- One of two pins that line up a connector with its card before the contact tails reach their holes.
- Datum: the connector's mounting face, in mm, at the pin's centre.
- Card: a 0.6 hole on this centre; the other pin's hole is 7.2 away.
- Contact tails: reach 1.6 beyond the face, in rows up to 9.25 from the line through the two pins, and find their holes if they are within 0.14.
- Plastic floor: the pin goes in from the card side; a board slot begins 1.4 below the face.
- Load: hand alignment, and a push inward if the pin lands on the card.
- Needed: 400,000 a year.

The pin has to be well inside its hole when the tails arrive, so it stands 2.6 mm proud, 1.0 mm more than they do. The first 0.4 mm is a point, which leaves 0.6 mm at full width already engaged.

I blank it from 0.3 mm phosphor bronze and tin it. The shank is 0.5 mm wide, but a section of 0.5 x 0.3 mm measures 0.58 mm across its corners and would enter a true 0.6 mm hole with only 0.02 mm to spare. Drilled holes commonly vary by 0.05 mm either way, and it would jam in a 0.55 mm one. So the length beyond the mounting face is narrowed to 0.42 mm. That measures 0.52 mm across its corners and enters even the smallest hole without a turned part, and in a 0.65 mm hole its play is at most 0.10 mm to a side.

That play is too much for the pins alone to bring every tail within 0.14 mm. They stand only 7.2 mm apart, so 0.10 mm at each, in opposite directions, turns the connector and shifts the farthest row of tails by 0.20 / 7.2 x 9.25 = 0.26 mm. Even in true 0.6 mm holes the shift can be 0.17 mm. So the connector must be turned by hand, within the pins' play, until every tail has dropped into its hole, and only then pressed.

The shank goes 1.1 mm into the floor, clear of the board slot. Two pairs of barbs, 0.02 mm and then 0.04 mm per side, hold it. A 0.7 mm collar stops the shank and takes the push if the pin misses its hole; it is sunk below the mounting face so that the connector still sits flat. Both ends are coined thinner as lead-ins.

CAD program (CadQuery, mm):

```python
"""Guide pin, lying flat: y points into the card, and the pin's centre is at z = GUIDE_STRIP / 2."""

import cadquery as cq

PLAY = 0.1
BARBS = (0.04, 0.02)
BARB_PITCH = 0.3
GUIDE, GUIDE_STRIP, GUIDE_LENGTH, GUIDE_COLLAR = 0.5, 0.3, 2.6, 0.7
GUIDE_PROUD = 0.42  # width beyond the mounting face, whose corners must enter a hole of 0.55
GUIDE_POINT, GUIDE_TIP, GUIDE_COIN = 0.4, 0.2, 0.08
COLLAR_DEPTH, GUIDE_DEPTH = 0.25, 1.1


def both_sides(half):
    """A symmetric outline from its right half. A corner is (x, y)."""
    return half + [(-x, y) for x, y in reversed(half)]


def barbs(half, start, way):
    """Saw teeth on one edge of a stem, from start toward its leading end."""
    return [corner for k, barb in enumerate(BARBS) for corner in ((half, start + way * k * BARB_PITCH), (half + barb, start + way * (k + 1 / 4) * BARB_PITCH))]


def guide_pin_outline():
    """Barbed shank, collar and pointed pin; y = 0 is the face that sits on the card."""
    half = GUIDE / 2
    return both_sides([(half - PLAY / 2, -GUIDE_DEPTH), *reversed(barbs(half, -COLLAR_DEPTH - PLAY, -1)), (half, -COLLAR_DEPTH),
                       (GUIDE_COLLAR / 2, -COLLAR_DEPTH), (GUIDE_COLLAR / 2, -PLAY), (GUIDE_PROUD / 2, 0), (GUIDE_PROUD / 2, GUIDE_LENGTH - GUIDE_POINT), (GUIDE_TIP / 2, GUIDE_LENGTH)])


pin = cq.Workplane("XY").polyline(guide_pin_outline()).close().extrude(GUIDE_STRIP)
# both ends are coined, to lead into the base and into the card
pin = pin.faces("<Y or >Y").edges("|X").chamfer(GUIDE_COIN)

result = pin
```
